- Lid of a sweeping robot's dust bin. It carries the filter and comes off by hand for emptying.
- Datum: middle of the bin's tray; z = 0 at its rim.
- Tray: 67.6 × 46.6 mm outside at the rim, 65 × 44 mm inside. In the middle of each long side is a pocket, 7 mm wide, from z = -7.25 to -10.05, with its bottom at y = ±22.85.
- Filter: felt, 66 × 45 × 1 mm, bonded on top. It takes 50 Pa at 1 m/s; at 0.85 l/s it may take 25 Pa.
- Robot above: four ribs press on the filter at x = ±20, y = ±19 to ±28, at z = 2.25. Side walls leave 82 × 54 mm.
- The lid must stay on when the bin is pulled out, and let go at a lift of about 4 N.
- Either way round should fit.
- 200,000 a year.

Pressure loss decides the open area. Three windows of 17.9 × 37.6 mm give 2,020 mm²; 0.85 l/s crosses them at 0.42 m/s, which costs about 21 Pa. Two 2.4 mm bars between them carry the felt.

The frame is 1.5 mm thick, so the felt's top lies at z = 2.5 and the robot's ribs squeeze it by 0.25 mm. That holds the lid down in use. A tapered skirt, 3 mm deep, drops into the tray and centres it.

On each long side a stirrup hangs outside the tray, with a barb that reaches into the pocket. The barb is ramped both ways, so it clicks in and lets go when lifted; the 4 N is to be tested. Tabs at both ends stand out 5 mm for the fingers. The shape repeats after half a turn, so there is no wrong way round.

ABS is springy enough for the stirrups. The frame is open over the barbs, so two blades of the mould form their ramps without slides.

CAD program (build123d, mm):

```python
"""Filter frame. Lid of the bin, which fits either way round; z = 0 lies on the tray's rim."""

from math import radians, tan
from build123d import *

RIB = 1.3
DRAFT, RIB_DRAFT = 1, 0.6  # degrees
BARB = 0.7
WELL_CORNER = 4
TRAY_W = 68
TRAY_L = 47
BIN_T = 1.5
FRAME_BORDER = 4.5
FRAME_BAR = 2.4
FRAME_SKIRT = 3
CLIP_Y = 23.55
CLIP_W = 11
CLIP_L = 7
CLIP_BARB_W = 6
TAB_W = 20
TAB_L = 5
MIDDLE, SIDES = [(0, 0)], (-1, 1)
CUT = Mode.SUBTRACT


def lean(height, taper=DRAFT):
    """How much a drafted feature narrows across, over that height."""
    return 2 * abs(height) * tan(radians(taper))


def drafted(plan, z0, z1, mode=Mode.ADD, taper=DRAFT, blend=0):
    """Extrudes a plan from height z0 up or down to z1; it has its size at z0 and narrows from there. blend rounds its edges at z1."""
    with BuildPart(mode=Mode.PRIVATE) as feature:
        extrude(plan, amount=abs(z1 - z0), taper=taper)
        if blend:
            fillet(feature.faces().group_by(Axis.Z)[-1].edges(), blend)
    prism = feature.part
    add((prism if z1 > z0 else prism.mirror(Plane.XY)).moved(Pos(Z=z0)), mode=mode)


def blocks(w, l, spots, z0, z1, mode=Mode.ADD, taper=DRAFT, r=0, turn=0, blend=0):
    """Ribs, boxes or pockets, w along x and l along y, with corners of radius r."""
    with BuildSketch() as plan:
        with Locations(*spots):
            RectangleRounded(w, l, r, rotation=turn) if r else Rectangle(w, l, rotation=turn)
    drafted(plan.sketch, z0, z1, mode, taper, blend)


def lid_clip():
    """A stirrup that hangs outside the tray; its barb is ramped both ways, and lets go at about 4 N."""
    tip, low = CLIP_Y - BARB, -CLIP_L - 3.2
    with BuildPart() as clip:
        with BuildSketch(Plane.YZ):
            Polygon((CLIP_Y - 1, BIN_T), (CLIP_Y - 1, 0), (CLIP_Y, 0), (CLIP_Y + 0.15, low), (CLIP_Y + RIB - 0.1, low), (CLIP_Y + RIB + 0.1, 0), (CLIP_Y + RIB, BIN_T), align=None)
        extrude(amount=CLIP_W / 2, both=True)
        blocks(CLIP_W + lean(BIN_T, RIB_DRAFT), 6, [(0, CLIP_Y)], BIN_T, low, Mode.INTERSECT, RIB_DRAFT)
        with BuildSketch(Plane.YZ):
            Polygon((CLIP_Y + 0.3, 0.3 - CLIP_L), (tip, -CLIP_L - BARB), (tip, -CLIP_L - BARB - 0.5), (CLIP_Y + 0.3, low), align=None)
        extrude(amount=CLIP_BARB_W / 2 - 0.2, both=True)
    return clip.part


w, l, skirt = TRAY_W - 0.4, TRAY_L - 0.4, 2 * BIN_T - 0.15
pane = (w - 2 * FRAME_BORDER - 2 * FRAME_BAR) / 3
with BuildPart() as frame:
    blocks(w, l, MIDDLE, 0, BIN_T, taper=0, r=WELL_CORNER - 0.2)
    blocks(w + 2 * TAB_L, TAB_W, MIDDLE, 0, BIN_T, taper=0, r=3)
    blocks(w - skirt, l - skirt, MIDDLE, 0, -FRAME_SKIRT, taper=3, r=WELL_CORNER - BIN_T)
    blocks(w - skirt - 2 * RIB, l - skirt - 2 * RIB, MIDDLE, -FRAME_SKIRT, 0, CUT, r=1.2)
    blocks(pane, l - 2 * FRAME_BORDER, [(k * (pane + FRAME_BAR), 0) for k in (-1, 0, 1)], 0, BIN_T, CUT, 0, r=1.5)
    with PolarLocations(0, 2):
        add(lid_clip())
    blocks(CLIP_BARB_W + lean(CLIP_L, RIB_DRAFT), 4, [(0, s * (CLIP_Y + 1.8 - BARB)) for s in SIDES], BIN_T, -CLIP_L, CUT, RIB_DRAFT)  # open over the barbs

result = frame.part
```
